A 7.0 mm motor can stands upright in a plastic pod on a toy quadcopter, and something has to keep it from lifting out. Heights are from the pod's top rim, on the motor's axis.

- Can: top at +2.0, with a 2.5 mm boss to +2.5 and a 1 mm shaft.
- Pod: 9.2 mm outside. Three barbs at 60°, 180° and 300°, 2.9 wide, reach radius 5.2; their flat undersides are at −4.0.
- Spokes leave the pod at 0° (4 mm wide), 120° and 240° (1.4 mm wide), tops at −2.0.
- A vent 2.1 mm wide runs up beside the can at 0° and opens at the pod's rim.
- Propeller: its 2.8 mm stem turns from +4.1 upward.

Upward load is 0.3 N, from full thrust or a 10 g upside-down landing. It is fitted by hand from above, without tools. Air is 0–40 °C and the motor runs warm. Each craft has four, so 800,000 a year.

The load is small and the number large, so the cap should snap on and come from a simple mould. PP bends well enough for that.

A 0.8 mm roof rests on the can. Its 2.7 mm hole clears the motor's boss, and a collar round it ends 0.5 mm below the propeller's stem.

Three ears hang between the spokes. Each is 5.2 mm wide with a 3.2 mm window for the 2.9 mm barb, and 0.1 mm of play under it. The bar below the window must spring out 0.33 mm to pass. On a leg about 1.05 mm thick and 4.2 mm long that strains the root by 1.5 × 1.05 × 0.33/4.2² = 3%, acceptable for a few fittings in PP.

The ears' inner faces lean 3°. The windows are open upward, so the cavity forms them and the mould needs no slides. Three notches in the rim lie over the spokes, so one leaves the vent open in each of the three ways the cap goes on.

The model, in CadQuery:

```python
"""Motor cap. z runs up the motor's axis and x along the wide spoke; the pod's top rim is at z = 18.4."""

import math
import cadquery as cq

DRAFT = 0.6  # degrees, on the sides of the ears and of their windows
SHUT_OFF = 3  # degrees, on the ears' inner faces, at which the mould's halves shut on each other
MOTOR_D = 7
MOTOR_L = 16
MOTOR_BOTTOM = 4.4
MOTOR_NOSE_D = 2.5
MOTOR_TOP = MOTOR_BOTTOM + MOTOR_L
POD_R = 4.6
POD_TOP = 18.4
BARB_Z = 14.4
BARB_PLAY = 0.1
CAP_TOP, CAP_BOSS_D, CAP_BOSS_TOP, CAP_NOTCH_W = 21.2, 4.2, 22, 2.8
CAP_R, CAP_BOTTOM = POD_R + 0.05, POD_TOP + 0.1
EAR_W, EAR_RIB, EAR_OUT, EAR_BOTTOM, EAR_TOP, EAR_LEAD = 5.2, 1, 5.75, 13.3, 19.7, 0.3


def tan(degrees):
    return math.tan(math.radians(degrees))


def block(width, z0, z1, draft):
    """A block along x with this width at z0 that narrows toward z1 by its draft."""
    y0 = width / 2
    y1 = y0 - (z1 - z0) * tan(draft)
    return cq.Workplane("YZ").polyline([(-y0, z0), (y0, z0), (y1, z1), (-y1, z1)]).close().extrude(8)


def ear_inside():
    """Radius and height of the lower and the upper end of an ear's inner face, which leans."""
    low = EAR_BOTTOM + EAR_LEAD
    return (CAP_R + (CAP_BOTTOM - low) * tan(SHUT_OFF), low), (CAP_R, CAP_BOTTOM)


inner, (tip, root) = MOTOR_D / 2 + 0.08, ear_inside()
ear = (
    cq.Workplane("XZ")
    .polyline([tip, (tip[0] + EAR_LEAD, EAR_BOTTOM), (EAR_OUT, EAR_BOTTOM), (EAR_OUT - 0.1, EAR_TOP - 0.6),
               (POD_R - 0.2, EAR_TOP), (POD_R - 0.2, CAP_BOTTOM), root])
    .close()
    .revolve(360, (0, 0), (0, 1))
    .intersect(block(EAR_W, EAR_BOTTOM, EAR_TOP, DRAFT))
    .cut(block(EAR_W - 2 * EAR_RIB, BARB_Z - BARB_PLAY, EAR_TOP, -DRAFT))
)

# a notch over each spoke
notches = (
    cq.Workplane("XY", origin=(0, 0, POD_TOP))
    .polarArray((3.1 + 6) / 2, 0, 360, 3)
    .rect(6 - 3.1, CAP_NOTCH_W)
    .extrude(CAP_TOP - POD_TOP)
)
cap = (
    cq.Workplane("XZ")
    .polyline([(inner + 0.25, CAP_BOTTOM), (CAP_R, CAP_BOTTOM), (POD_R, CAP_TOP - 0.7), (POD_R - 0.6, CAP_TOP),
               (CAP_BOSS_D / 2, CAP_TOP), (CAP_BOSS_D / 2 - 0.05, CAP_BOSS_TOP),
               (MOTOR_NOSE_D / 2 + 0.1, CAP_BOSS_TOP), (MOTOR_NOSE_D / 2 + 0.1, MOTOR_TOP),
               (inner, MOTOR_TOP), (inner, POD_TOP + 0.4)])
    .close()
    .revolve(360, (0, 0), (0, 1))
    .cut(notches)
)
for angle in (60, 180, 300):
    cap = cap.union(ear.rotate((0, 0, 0), (0, 0, 1), angle))

result = cap
```
